Inside the dry hull of an underwater camera, a motor tilts the camera through a gear pair, and an angle sensor is turned by the same wheel. Both need the same small gear, so 300 are made a year.

Datum: the motor's mounting face, plus along its shaft; mm.

- Wheel: plastic, module 1, 70 teeth, 20° pressure angle, between +12 and +17. Centre distance 44.
- A plate turns with the wheel right behind it, from +17.
- Shaft: steel, 4 across, ending at +15, with a flat 1.5 from its centre that starts at +5.
- A nut on the sensor's neck reaches +4.8.
- Peak torque at the wheel: 0.8 N m, both ways.
- It must come off the shaft with a hand tool, and run without grease.

The centre distance leaves 2 × 44 − 70 = 18 teeth, just above the 17 at which a 20° gear starts to be undercut. The peak torque puts 0.8 / 0.035 = 23 N on a tooth. Over 4.5 mm of shared width that bends it with 23 / (4.5 × 0.31) = 16 MPa, which free-cutting brass carries easily. Brass also runs dry against a plastic wheel, and in a dry hull it can sit on a steel shaft.

The gear is 11.5 long and stands from +5 to +16.5, clear of nut and plate. Its first 5.5 mm are a plain hub, 14 across; the teeth take the other 6. The hub is smaller than the 15.5 root circle, so the hob runs out over it freely.

An M3 set screw in the middle of the hub presses on the shaft's flat and is reached from the side. The teeth are thinned by 0.1 for backlash. Blanks are turned and bored 4 from bar, then hobbed.

CAD program (CadQuery, mm):

```python
"""Pinion; z = 0 is the end of the hub, at +5 from the motor's mounting face, and z points along the shaft."""

from math import acos, cos, degrees, pi, radians, sin, tan
import cadquery as cq


def polar(r, angle):
    return r * cos(radians(angle)), r * sin(radians(angle))


MODULE = 1
PINION_TEETH = 18
BACKLASH = 0.1
PINION_HUB_D = 14
PINION_HUB = 5.5
PINION_L = 11.5
PINION_BORE = 4

# Involute teeth of 20 degrees, the first on the x axis; below the base circle the flanks are radial.
pitch, pressure = MODULE * PINION_TEETH / 2, radians(20)
base, root, tip = pitch * cos(pressure), pitch - 1.25 * MODULE, pitch + MODULE
middle = (base + tip) / 2


def involute(angle):
    return tan(angle) - angle


def half(r):
    """Half the angle that a tooth spans at radius r."""
    return degrees(
        (pi * MODULE / 2 - BACKLASH) / (2 * pitch) + involute(pressure) - involute(acos(min(base / r, 1)))
    )


def at(r, side, k):
    """A point on one flank of tooth k."""
    return polar(r, k * 360 / PINION_TEETH + side * half(r))


teeth = cq.Workplane("XY", origin=(0, 0, PINION_HUB)).moveTo(*at(root, -1, 0))
for k in range(PINION_TEETH):
    if k > 0:
        teeth = teeth.lineTo(*at(root, -1, k))
    teeth = (
        teeth.lineTo(*at(base, -1, k))
        .threePointArc(at(middle, -1, k), at(tip, -1, k))
        .lineTo(*at(tip, 1, k))
        .threePointArc(at(middle, 1, k), at(base, 1, k))
        .lineTo(*at(root, 1, k))
    )
teeth = teeth.close().extrude(PINION_L - PINION_HUB)

bore = cq.Workplane("XY").circle(PINION_BORE / 2).extrude(PINION_L)
# through one wall of the hub only
screw_hole = cq.Workplane("YZ", origin=(0, 0, PINION_HUB / 2)).circle(3 / 2).extrude(PINION_HUB_D / 2)

result = (
    cq.Workplane("XY")
    .circle(PINION_HUB_D / 2)
    .extrude(PINION_HUB)
    .union(teeth)
    .cut(bore)
    .cut(screw_hole)
)
```
